- We need 12,000 a year, four for each clean transport pod. Each seals a purge port in the pod's floor and holds a check valve with its filter.
- Heights are from the load port's datum plane, on the purge port's axis.
- Nozzle: meets a flat face 18 mm across at height 1.5. The pod stands on rails at height 1, so nothing may hang lower.
- Bottom plate: from 6 to 9, with an 18.5 mm hole.
- Shell socket: 23 mm across at 10, 22.4 at 24, where it ends in a flat seat with a 14 mm opening.
- Valve: 17 mm high, 15.6 to 16 across, fitted either way up. Its end openings lie within 11.2 mm. A filter disc, 16 x 1 mm, lies between valve and seat.
- Gas: 5 l/min of nitrogen at 5 kPa, a push of 2 N. None may bypass valve or filter.
- Washed in deionised water, dried at 70 °C; replaceable.

One part has to seal in three places: on the nozzle, in the socket and round the valve. Compression-moulded FKM does all three and stands the 70 °C drying.

- The nozzle face is 18 mm across and sits 0.5 mm above the rails, so it does not scrape on a shelf.
- Its 6 mm hole passes 83,000 mm³/s / 28 mm² = 2.9 m/s, which costs only about 5 Pa. Inside, the hole flares to 12 mm and so reaches the valve's openings either way up.
- The 22.6 mm body stands on the plate with a 2 mm shoulder, which traps it.
- An outer bead of 23.8 mm is squeezed 0.5 mm a side in the socket. An inner bead of 15 mm grips the valve by about 0.4.
- The bore is 17.6 mm deep for 18 mm of valve and filter. The 0.4 mm of squeeze presses the filter's rim on its seat.

The mould parts at the open end, away from the beads. To free the core, the bore stretches 0.5 / 7.5 = 7%.

The model, in CadQuery:

```python
"""Grommet."""

import cadquery as cq

DATUM_Z = -1  # the plane at the feet of a port's pins: the rails stay clear of it
FLOOR_Z = 23
PLATE_Z = 8
SOCKET_R, SOCKET_Z, NOZZLE_R, NOZZLE_Z, BEAD = 11.5, (9, FLOOR_Z), 9, DATUM_Z + 1.5, 0.5
VALVE_R = 8
VALVE_WALL = 2
VALVE_Z = 5
NIP = 0.4


def turned(profile):
    """A round body from its half section (r, z)."""
    return cq.Workplane("XZ").polyline(profile).close().revolve(360, (0, 0, 0), (0, 1, 0))


top, body, bead = SOCKET_Z[1], SOCKET_R - 0.2, SOCKET_R + 0.4

result = turned([(3, NOZZLE_Z), (NOZZLE_R, NOZZLE_Z), (NOZZLE_R, PLATE_Z), (body, PLATE_Z), (body, 12), (bead, 13), (bead, 15), (body, 16), (body, top),
               (VALVE_R, top), (VALVE_R, 16), (VALVE_R - BEAD, 15), (VALVE_R - BEAD, 13), (VALVE_R, 12),
               (VALVE_R, VALVE_Z + NIP), (VALVE_R - VALVE_WALL, VALVE_Z + NIP), (3, VALVE_Z - 1.5)])
```
